A bag gripper's comb hangs on a 29.96 mm steel shaft that swings 40° to and fro for every bag. Near each end, the shaft passes through an aluminium block 20 mm thick with a 36 mm bore. A lever on the shaft's end faces the block's outer side, 20 mm away. The part wanted here carries the shaft in the block, with up to 900 N across it, and keeps the comb from sliding endways with only a few tenths of a millimetre of play. Dust from paper bags is everywhere. Each gripper takes four, so 800 are made a year.

One turned piece can be both journal bearing and endways stop. The 36.08 mm barrel presses into the block with 0.08 mm of interference. Outside the block, a 44 mm collar runs on for 19.7 mm and ends 0.3 mm short of the lever. With one bush at each end of the shaft, the comb is held both ways without thrust washers.

Over 30 × 17 mm, 900 N makes 1.8 MPa, which is light for phosphor bronze at this slow swing.

Pressing in closes the bore by about 0.06 mm. It is therefore turned to 30.10 mm, to finish near 30.04 and leave 0.08 mm of play. Under the collar the bore opens to 31 mm, so that only the length held by the block bears on the shaft.

A plain bore would bear on all 20 mm and lower the pressure to 1.5 MPa, but no grease could be fed to it, and bronze that runs dry in paper dust wears quickly. The barrel's bore therefore has a groove 3 mm wide and 1 mm deep round its middle, and fresh grease pushes the dust out at both ends.

The grease comes from below, since the block's top is bolted up and its screws pass on both sides of the bore. Only 5 mm of metal lies under the bore, too little for a nipple's thread. The block's designer is therefore asked for a boss there, 16 mm wide and 4 mm deep, with an M6 grease nipple. From the nipple's seat a 3 mm hole is drilled through the barrel into the groove once the bush is pressed in.

Cast bronze tube leaves little to cut away, and inside and outside are turned in one chucking, so they are concentric.

The part in CadQuery (millimetres):

```python
"""Comb bush."""

import cadquery as cq

FIT = 0.04
PRESS = 0.08
CLOSURE = 0.06  # a bush is bored this much over size, since pressing it in closes it
COMB_SHAFT_D = 30
LEVER_Y = 220
LEVER_T = 20
BLOCK_T = 20
BLOCK_Y = 180
COMB_BUSH_D = 36
GREASE_GROOVE = (2, 3)  # on the diameter, and its width; it is drilled into from the block's nipple once the bush is pressed in

lead = 0.5  # lead-in chamfers at the ends
end = LEVER_Y - LEVER_T / 2 - BLOCK_Y - 0.3
bore_d = COMB_SHAFT_D + CLOSURE + FIT

outside_r = (COMB_BUSH_D + PRESS) / 2
flange_r = 44 / 2
bore_r = bore_d / 2
groove_r = (bore_d + GREASE_GROOVE[0]) / 2
groove_z = GREASE_GROOVE[1] / 2
clear_r = (COMB_SHAFT_D + 1) / 2

# A turned profile of (radius, z) corners: up the outside, then down the bore
profile = [
    (outside_r - lead, -BLOCK_T / 2),
    (outside_r, -BLOCK_T / 2 + lead),
    (outside_r, BLOCK_T / 2),
    (flange_r, BLOCK_T / 2),
    (flange_r, end - lead),
    (flange_r - lead, end),
    (clear_r + lead, end),
    (clear_r, end - lead),
    (clear_r, BLOCK_T / 2),
    (bore_r, BLOCK_T / 2),
    (bore_r, groove_z),
    (groove_r, groove_z),
    (groove_r, -groove_z),
    (bore_r, -groove_z),
    (bore_r, -BLOCK_T / 2 + lead),
    (bore_r + lead, -BLOCK_T / 2),
]

result = cq.Workplane("XZ").polyline(profile).close().revolve(360, (0, 0, 0), (0, 1, 0))
```
